Needed: 400,000 a year, four to a walking toy. The part sits on the end of an axle and carries a pin that swings a ground skid round a circle.

Datum: the axle's end face, on its axis; outboard is positive.

- Axle: 2 mm steel, with a 0.5 mm deep flat over its last 11.5 mm. The pin must lie on the side away from the flat.
- Pin: 2 mm steel, parallel to the axle, 15 mm from it, pushed in from inboard and held fast. Its head seats at −2.3 mm.
- Where they are pressed in, axle and pin have a fine straight knurl, 2.06 mm over its crests.
- A joint turns on the pin from +3.5 mm outward. Nothing may stand beyond +3.3 mm.
- A gear's boss on the same axle ends at −8.9 mm.
- Load with the skid held: 42 mN m on the axle, and 9 N on the pin at +6 mm, of which 2.8 N acts across the crank. With the skid held by its tip: 190 mN m, and 13 N across the crank.
- A child pushes it on by hand.

Two press fits and a modest load point to a tough plastic, so the crank is moulded in PP, which stretches over a rod without cracking.

At the axle the arm is an ellipse, 4.8 by 4.4 mm. Across it, 42 N mm / 9.1 mm³ gives about 5 MPa, and the overhung pin adds about as much again. With the skid held by its tip, 190 / 9.1 gives 21 MPa, which is high for PP and needs a test.

The axle needs more grip than the arm's thickness offers. A 4.6 mm boss therefore runs 7.8 mm inboard from the arm's middle. Its bore is round for 2 mm, which guides the axle, then flatted for 5.3 mm. The axle stops on a floor, so the crank's place is set without a gauge. A rounded 5.4 mm knob closes the outer end. Knob and eye both end at +3.3 mm, 0.2 mm short of the moving joint.

The pin's eye is 5.6 mm long with 1.5 mm of wall, and has its lead-in on the inboard side. Both bores open inboard, so their core pins draw the same way and stay parallel. The mould parts in the plane through both.

CAD program (build123d, mm):

```python
"""Crank. The axle enters from -x; the arm rises along z to the pin's eye. x = 0 is the arm's middle, 0.5 mm outboard of the axle's end face."""

from build123d import *

UP = (Align.CENTER, Align.CENTER, Align.MIN)
ROD_D = 2
TIGHT = 1.98  # 0.08 under the knurl; a seat goes home with 25 to 70 N
SLIP = 2.02  # guides a rod ahead of its seat
LEAD_IN = 0.3
AXLE_L = 65
AXLE_FLAT = 0.5  # a flat on the underside of each end clocks crank and gear
THROW = 15
CRANK_X = 33  # from the axle's middle to the arm's
CRANK_ARM_W, CRANK_ARM_T, CRANK_SLEEVE_W, CRANK_SLEEVE_FROM, CRANK_BLEND = 4.8, 4.4, 5.4, 6.5, 2
CRANK_BOSS_D, CRANK_BOSS_L, CRANK_KNOB_D, CRANK_KNOB_R = 4.6, 7.8, 5.4, 1.6
CRANK_GUIDE = 2  # round, ahead of the seat with the flat
CRANK_EYE_D, CRANK_EYE_L = 5, 5.6


def flatted_seat(guide, depth):
    """The room for an axle's end that enters at z = 0: a round guide, then the seat with its flat on -x."""
    with BuildPart() as room:
        with BuildSketch():
            Circle(TIGHT / 2)
            with Locations((AXLE_FLAT - TIGHT / 2, 0)):
                Rectangle(ROD_D, ROD_D, align=(Align.MAX, Align.CENTER), mode=Mode.SUBTRACT)
        extrude(amount=depth)
        Cylinder(SLIP / 2, guide, align=UP)
        Cone(SLIP / 2 + LEAD_IN, SLIP / 2, LEAD_IN, align=UP)
    return room.part


with BuildPart() as crank:
    for z, width in ((0, CRANK_ARM_W), (CRANK_SLEEVE_FROM, CRANK_ARM_W), (CRANK_SLEEVE_FROM + CRANK_BLEND, CRANK_SLEEVE_W), (THROW, CRANK_SLEEVE_W)):
        with BuildSketch(Plane.XY.offset(z)):
            Ellipse(width / 2, CRANK_ARM_T / 2)
    loft(ruled=True)
    with BuildSketch() as knob:
        Rectangle(CRANK_EYE_L, CRANK_KNOB_D / 2, align=(Align.CENTER, Align.MIN))
        fillet(knob.vertices().group_by(Axis.Y)[-1], CRANK_KNOB_R)
    revolve(axis=Axis.X)
    with BuildSketch(Plane.YZ):
        Circle(CRANK_BOSS_D / 2)
    extrude(amount=-CRANK_BOSS_L)
    with BuildSketch(Plane.YZ):
        with Locations((0, THROW)):
            Circle(CRANK_EYE_D / 2)
    extrude(amount=CRANK_EYE_L / 2, both=True)
    with BuildSketch(Plane.YZ):
        with Locations((0, THROW)):
            Circle(TIGHT / 2)
    extrude(amount=CRANK_EYE_L / 2, both=True, mode=Mode.SUBTRACT)
    with Locations(Plane((-CRANK_EYE_L / 2, 0, THROW), z_dir=(1, 0, 0))):
        Cone(TIGHT / 2 + LEAD_IN, TIGHT / 2, LEAD_IN, align=UP, mode=Mode.SUBTRACT)
    mouth = Plane((-CRANK_BOSS_L, 0, 0), x_dir=(0, 0, 1), z_dir=(1, 0, 0))
    add(mouth * flatted_seat(CRANK_GUIDE, AXLE_L / 2 - CRANK_X + CRANK_BOSS_L), mode=Mode.SUBTRACT)  # the axle's end stops on its floor

result = crank.part
```
